- Drives the water in a small boat's jet: 17 L/s at 0.9 bar, at 6,000 rpm. It turns anticlockwise seen from astern and pushes water aft.
- Runs in a plastic ring of 80 bore.
- Sits on a 12 shaft, between a 16 shoulder ahead and a 15 sleeve behind, 40 apart. A locknut clamps it.
- The shaft has a 4 x 4 x 20 key with round ends, which stands 1.5 proud.
- A fixed hub, 40 across, begins 2 behind it.
- Torque: 3 N m running, 8 N m at peak.
- Sea water with sand and weed.
- 40 a year.

Twisted blades on a hub would be slow to mill, and 40 a year won't repay a die. Investment casting gives the shape in 316 stainless, which stands salt water and sand. The outside, ends and bore are then turned, and the keyway is broached.

The blades are turned to 79.4, so 0.3 is left to the ring. Between a 38 hub and the ring, 17 L/s flows at 4.4 m/s. A pitch of 72 advances 0.072 x 100 = 7.2 m/s, and the difference is what loads the blades. Whether they cavitate is to be tested.

There are three left-handed blades of 108 degrees each, so 12 degrees stay open between them. Measured along the shaft they are 3.8 thick in the middle and 1.6 at the edges, and they flare into the hub.

At 8 N m the key presses with 1,333 N on 16 x 1.5 mm, so 56 MPa. The hub's nose tapers to 19, to meet the shaft's shoulder.

CAD program (FreeCAD, mm):

```python
"""Impeller. z runs aft along the shaft's axis; the shoulder ahead is at z = -106 and the sleeve behind at z = -66."""

import math
import FreeCAD as App
import Part
from FreeCAD import Vector


def spaced(first, last, count):
    return [first + (last - first) * k / (count - 1) for k in range(count)]


JOURNAL = 12
IMPELLER_D, IMPELLER_HUB, IMPELLER_FROM, IMPELLER_TO = 79.4, 38, -106, -66
BLADES, PITCH, BLADE_WRAP, BLADE_FROM, BLADE_T, BLADE_EDGE, BLADE_ROOT = 3, 72, 108, -92, 3.8, 1.6, 2.2
KEY_W = 4
KEYWAY_TO = 7.8


def blade_strip(angles, section):
    """A left-handed helical strip; section gives its (r, z) outline at an angle."""
    wires = []
    for angle in angles:
        a = math.radians(-angle)
        edges = []
        for run in section(angle):
            points = [Vector(r * math.cos(a), r * math.sin(a), z) for r, z in run]
            curve = Part.Arc(*points) if len(points) == 3 else Part.LineSegment(*points)
            edges.append(curve.toShape())
        wires.append(Part.Wire(edges))
    return Part.makeLoft(wires, True, False, False, 8)


def blade_z(angle):
    return BLADE_FROM + PITCH * angle / 360


def blade_section(angle):
    """It flares into the hub."""
    half = (BLADE_EDGE + (BLADE_T - BLADE_EDGE) * math.sin(math.pi * angle / BLADE_WRAP)) / 2
    low, high, foot, tip = blade_z(angle) - half, blade_z(angle) + half, IMPELLER_HUB / 2 - 0.6, IMPELLER_D / 2 + 3
    # the flare is an arc of radius 1.1 * BLADE_ROOT, hollow towards the blade's foot
    sweep = 1.1 * BLADE_ROOT
    rise = sweep - math.sqrt(sweep**2 - BLADE_ROOT**2 / 2)
    middle = BLADE_ROOT / 2 - rise / math.sqrt(2)
    flank = foot + BLADE_ROOT
    return [
        [(foot, low - BLADE_ROOT), (foot + middle, low - middle), (flank, low)],
        [(flank, low), (tip, low)],
        [(tip, low), (tip, high)],
        [(tip, high), (flank, high)],
        [(flank, high), (foot + middle, high + middle), (foot, high + BLADE_ROOT)],
        [(foot, high + BLADE_ROOT), (foot, low - BLADE_ROOT)],
    ]


def impeller_hub():
    """The turned hub: a 45 degree nose that is rounded into the cylinder."""
    radius, edge = IMPELLER_HUB / 2, 3
    front = Vector(19 / 2, 0, IMPELLER_FROM)
    corner = Vector(radius, 0, IMPELLER_FROM + 9.5)
    back = Vector(radius, 0, IMPELLER_TO)
    setback = edge * math.tan(math.radians(22.5))
    start = corner + (front - corner).normalize() * setback
    end = corner + Vector(0, 0, setback)
    centre = end - Vector(edge, 0, 0)
    middle = centre + (corner - centre).normalize() * edge
    profile = Part.Wire([
        Part.LineSegment(front, start).toShape(),
        Part.Arc(start, middle, end).toShape(),
        Part.LineSegment(end, back).toShape(),
        Part.LineSegment(back, Vector(0, 0, IMPELLER_TO)).toShape(),
        Part.LineSegment(Vector(0, 0, IMPELLER_TO), Vector(0, 0, IMPELLER_FROM)).toShape(),
        Part.LineSegment(Vector(0, 0, IMPELLER_FROM), front).toShape(),
    ])
    return Part.Face(profile).revolve(Vector(0, 0, 0), Vector(0, 0, 1), 360)


def impeller_blank():
    envelope = Part.makeCylinder(IMPELLER_D / 2, IMPELLER_TO - IMPELLER_FROM, Vector(0, 0, IMPELLER_FROM))
    blade = blade_strip(spaced(0, BLADE_WRAP, 13), blade_section).common(envelope)
    blades = [blade.rotated(Vector(0, 0, 0), Vector(0, 0, 1), 360 / BLADES * k) for k in range(BLADES)]
    return impeller_hub().multiFuse(blades).removeSplitter()


length = IMPELLER_TO - IMPELLER_FROM
bore = Part.makeCylinder(JOURNAL / 2 + 0.01, length, Vector(0, 0, IMPELLER_FROM))
keyway = Part.makeBox(KEYWAY_TO, KEY_W, length, Vector(0, -KEY_W / 2, IMPELLER_FROM))
impeller = impeller_blank().cut(bore.fuse(keyway)).removeSplitter()

result = impeller
Part.show(result)
```
